A balancer for a robot arm squeezes four nested coil springs when its rod is drawn out. The piston on the rod's end pushes all four.

- Rod: 36 mm spigot, about 30 mm long, below a 50 mm shoulder. Beyond it is an M30 × 2 thread with a nut 46 mm across flats. The nut pulls the piston; the springs lie on the shoulder's side.
- Springs, inside and outside diameters in mm: 244/292, 194/234, 152/184, 118/142. Each must stay centred, or they rub. Each inner one starts 5 mm further up the rod than the one round it.
- Barrel round it: 308 mm bore, not to be touched.

The springs push with 40 kN together at full stroke: roughly 16.3, 11.8, 7.7 and 4.2 kN from the outside in. Millions of strokes, in grease. 3,000 a year.

The four spring seats and the need for centring suggest a stepped disc, and a stepped disc suggests a lathe. I saw it from C45 bar, turn both sides and blacken it.

Each step is 5 mm high and 2 mm smaller in diameter than the inside of the spring it centres: 242, 192, 150 and 116 mm. The top of each step is the seat of the next spring in. The outside is 292 mm, as wide as the outer spring and 8 mm clear of the barrel.

The steps also put the thickness where it is needed. The rim is 12 mm thick and the hub 32 mm. Bending is worst at the edge of the nut, where the springs' push on its levers gives about 140 MPa; further out it falls below 50.

The hub is a little longer than the rod's spigot, so the nut clamps the piston against the shoulder and not against the spigot's end.

The part in build123d (millimetres):

```python
"""Piston."""

from build123d import *

SPRINGS = {"Outer": (24, 292, 4.9), "Second": (20, 234, 6.4), "Third": (16, 184, 8.3), "Inner": (12, 142, 10.5)}  # wire, outside, active coils: 88 N/mm in all, 5 apart and 8 from the shell; greased, with ground ends, and 22 or more short of solid at full stroke
SPRING_STEP = 5
SPRING_PLAY = 1


def spot(axis, level, point):
    """A point of the plane across an axis: (y, z) across X, (x, z) across Y, (x, y) across Z."""
    u, v = point
    return {"X": (level, u, v), "Y": (u, level, v), "Z": (u, v, level)}[axis[-1]]


def way(side):
    return spot(side, -1 if side[0] == "-" else 1, (0, 0))


def seat(side, level, point=(0, 0)):
    """The place on a face that looks toward side, with z out of the face."""
    return Plane(spot(side, level, point), x_dir=spot(side, 0, (1, 0)), z_dir=way(side)).location


def outline(points):
    """A polygon; a third number rounds that corner."""
    clockwise = sum(p[0] * q[1] - p[1] * q[0] for p, q in zip(points, [*points[1:], points[0]])) < 0
    with BuildSketch() as sketch:
        Polygon(*[p[:2] for p in points[::-1 if clockwise else 1]], align=None)
        for p in points:
            if len(p) > 2:
                fillet(sketch.vertices().sort_by_distance((p[0], p[1], 0))[0], p[2])
    return sketch.sketch


SPRING_STEPS = [outside / 2 - wire - SPRING_PLAY for wire, outside, _ in SPRINGS.values()]  # radii
PISTON_HUB = (-12, SPRING_STEP * len(SPRINGS))  # its ends, from the seat of the outer spring
PISTON = [(18, PISTON_HUB[0] + 1), (19, PISTON_HUB[0]), (145, PISTON_HUB[0]), (146, PISTON_HUB[0] + 1), (146, -1), (145, 0),
          *[(r, SPRING_STEP * (k + rise)) for k, r in enumerate(SPRING_STEPS) for rise in (0, 1)], (19, PISTON_HUB[1]), (18, PISTON_HUB[1] - 1)]  # a step centres each spring
profile = PISTON
axis = "Z"
centre = (0, 0)

with BuildPart() as part:
    revolve(Plane.XZ * outline(profile), Axis.Z)

result = part.part if (axis, centre) == ("Z", (0, 0)) else seat("+" + axis, 0, centre) * part.part
```
